- Carries the lever of an over-centre latch that holds a drone's flying platform down on its hopper module.
- Datum: a flat upright beam face, x outward, y along the beam, z up, in mm.
- Threaded M5 inserts in the beam at y ±27, z 14.
- The lever turns on a 5 mm rivet along y, at x 16, z −30. Its heel is about 26 wide there, with a 0.5 spring washer on each side.
- When shut, the lever's back must rest at x 6.5, near z 19. The back is hollow, so only its side walls, at y ±18 to ±21, can meet a stop there. The lever opens through 154°.
- The latch pulls the rivet down with 900 N at rest, and with up to 1,160 N at full thrust.
- Outdoors, vibration, fertiliser, frequent use by hand.
- Two latches per aircraft: 10,000 a year.

The 1,160 N acts 16 mm out from the beam, so it tries to peel the top of the base away: 18.6 N m. The inserts lie high, which suits this. With the plate reaching down to z −41, the screws have a 55 mm lever and share only about 340 N of pull.

The plate is 4 mm thick, 68 mm wide at the screws and 39 mm below. Two ears hold the rivet, about 27.6 mm apart at the pin, so heel and washers fit between them. Each ear is about 4 mm thick there, and the rivet bears on it with 580 N ÷ (5 × 4.1) = 28 MPa.

A low rib across the top ends at x 6.5 and stops the shut lever.

Plate, ears and rib all draw in one direction, so A380 die casting makes them together without slides. Only the rivet hole runs across, and it is drilled through both ears at once to keep them in line. Powder coating follows, with the rivet hole plugged: a coat of about 0.07 mm on its wall would narrow it from 5.1 to 4.96 mm, and the 5 mm rivet would not enter.

CAD program (CadQuery, mm):

```python
"""Latch base."""

import cadquery as cq

DRAFT = 1
CLEAR = {3: 3.4, 4: 4.5, 5: 5.5, 6: 6.6, 8: 8.2}  # clearance holes
SIDES = (1, -1)
LATCH_PIVOT = (16, -30)
LATCH_BASE_T = 4
LATCH_LEVER_X = (6.5, 22)
LATCH_SCREWS = [(s * 27, 14) for s in SIDES]
LATCH_PIN_D = 5
LATCH_EAR = (13.5, 18)

x, z = LATCH_PIVOT

half = [(19.5, -41), (19.5, -2), (34, 4), (34, 23)]
outline = half + [(-u, v) for u, v in half[::-1]]
plate = (
    cq.Sketch()
    .polygon(outline + outline[:1])
    .vertices(cq.selectors.BoxSelector((-40, -3, -1), (40, 5, 1)))
    .fillet(4)
    .reset()
    .vertices("<Y")
    .fillet(3)
    .reset()
    .vertices(">Y")
    .fillet(6)
    .reset()
)
base = cq.Workplane("YZ").placeSketch(plate).extrude(LATCH_BASE_T, taper=3)

# stop of the shut lever
stop = (
    cq.Workplane("YZ", origin=(LATCH_BASE_T, 0, 19))
    .placeSketch(cq.Sketch().rect(40, 3).vertices().fillet(1).reset())
    .extrude(LATCH_LEVER_X[0] - LATCH_BASE_T, taper=3)
)
base = base.union(stop)

ear = (
    cq.Workplane("XZ")
    .polyline([(1, z - 10), (x + 6, z - 6), (x + 6, z + 6), (1, z + 10)])
    .close()
    .extrude(30, both=True)
    .edges("|Y and >X")
    .fillet(5)
)
ear_in, ear_out = LATCH_EAR[0], LATCH_EAR[1] + 0.2
for s in SIDES:
    side = (
        cq.Workplane("YZ")
        .center(s * (ear_in + ear_out) / 2, -25)
        .rect(ear_out - ear_in, 50)
        .extrude(25, taper=DRAFT)
    )
    base = base.union(ear.intersect(side))

screws = (
    cq.Workplane("YZ")
    .pushPoints(LATCH_SCREWS)
    .circle(CLEAR[5] / 2)
    .extrude(LATCH_BASE_T, taper=-3)
)
pin = (
    cq.Workplane("XZ")
    .center(x, z)
    .circle((LATCH_PIN_D + 0.1) / 2)
    .extrude(LATCH_EAR[1] + 1, both=True)
)

result = base.cut(screws).cut(pin)
```
